The operator of our vacuum plasma cleaner lays circuit boards and small mouldings on trays, which come out by hand for washing. Eight trays together must offer at least 1.75 m². The largest part measures 400 x 500 mm and is 30 mm high. One tray may carry 2 kg.

Each lies on a metal shelf. From the middle of the shelf's front edge, the room is 225 mm to each side, up to the guides, and 566 mm back, up to two stops 6 mm high. The lip of the shelf above hangs 40 mm over this one. With the tray in place, a 30 mm part must lift in over its edge.

Gas and glow come through the shelf by 16 mm square holes, 14 across and 17 deep, at a pitch of 30 mm, centred 286 mm back. Oxygen or argon plasma surrounds the tray. Yearly need: 480.

Area comes first. At 444 x 560 mm, eight trays give 1.99 m², and each leaves 3 mm to the guides on either side. The largest board fits inside the rims, which are 442 x 558 mm apart.

The shelf carries the weight, so 1 mm sheet is enough, and an empty tray weighs about 0.5 kg. 5052 stands the plasma and folds to a 1 mm inside radius.

All four edges are bent up by 6 mm. That stiffens the thin sheet, keeps parts from sliding off, and gives the shelf's stops a face to meet. It leaves 40 - 6 = 34 mm for lifting in a 30 mm part. An 11 mm rim would leave 29 mm, too little.

The 238 square holes repeat the shelf's pattern. With the tray against its stops they lie in line, so gas and glow reach the parts from below. A turret punches them with one tool.

CAD program (FreeCAD, mm):

```python
"""Tray, drawn upside down: its underside lies on z = 0 and its rims point to -z.

The origin is the tray's middle, which lies 286 mm behind the shelf's front edge when the tray meets its stops.
"""

import math

import FreeCAD as App
import Part
from FreeCAD import Vector

TRAY_W = 444
TRAY_L = 560
TRAY_T = 1
TRAY_RIM = 6
SHELF_HOLE, SHELF_HOLE_PITCH, SHELF_HOLES = 16, 30, (14, 17)  # square, and in line through tray and shelf


def folded(t, span, depth, length):
    """A sheet along Y with both sides bent down to -z. The inside radius is t."""
    side, bend = span / 2, span / 2 - 2 * t

    def at(x, z):
        return Vector(x, -length / 2, z)

    def line(a, b):
        return Part.LineSegment(at(*a), at(*b)).toShape()

    def arc(a, b, s, r):
        middle = at(s * (bend + r * math.sqrt(0.5)), -2 * t + r * math.sqrt(0.5))
        return Part.Arc(at(*a), middle, at(*b)).toShape()

    section = Part.Wire([
        line((side, -depth), (side, -2 * t)),
        arc((side, -2 * t), (bend, 0), 1, 2 * t),
        line((bend, 0), (-bend, 0)),
        arc((-bend, 0), (-side, -2 * t), -1, 2 * t),
        line((-side, -2 * t), (-side, -depth)),
        line((-side, -depth), (t - side, -depth)),
        line((t - side, -depth), (t - side, -2 * t)),
        arc((t - side, -2 * t), (-bend, -t), -1, t),
        line((-bend, -t), (bend, -t)),
        arc((bend, -t), (side - t, -2 * t), 1, t),
        line((side - t, -2 * t), (side - t, -depth)),
        line((side - t, -depth), (side, -depth)),
    ])
    return Part.Face(section).extrude(Vector(0, length, 0))


def pan(w, h, depth, t):
    """A sheet with its outer face on z = 0 and four flanges folded to -z, corner to corner."""
    parts = []
    for angle, span, length in ((0, w, h), (90, h, w)):
        shapes = [folded(t, span, depth, length - 5 * t)]
        ear = length - 2 * (t + 0.2)
        for x in (-span / 2, span / 2 - t):
            shapes.append(Part.makeBox(t, ear, depth - 2.5 * t, Vector(x, -ear / 2, -depth)))
        parts += [s.rotated(Vector(0, 0, 0), Vector(0, 0, 1), angle) for s in shapes]
    return parts[0].multiFuse(parts[1:]).removeSplitter()


def grid(du, dv, nu, nv):
    return [((i - (nu - 1) / 2) * du, (j - (nv - 1) / 2) * dv) for i in range(nu) for j in range(nv)]


def perforate(sheet, t):
    holes = [
        Part.makeBox(SHELF_HOLE, SHELF_HOLE, t + 2, Vector(x - SHELF_HOLE / 2, y - SHELF_HOLE / 2, -t - 1))
        for x, y in grid(SHELF_HOLE_PITCH, SHELF_HOLE_PITCH, *SHELF_HOLES)
    ]
    return sheet.cut(holes)


tray = pan(TRAY_W, TRAY_L, TRAY_RIM, TRAY_T)
tray = perforate(tray, TRAY_T)

result = tray
Part.show(result)
```
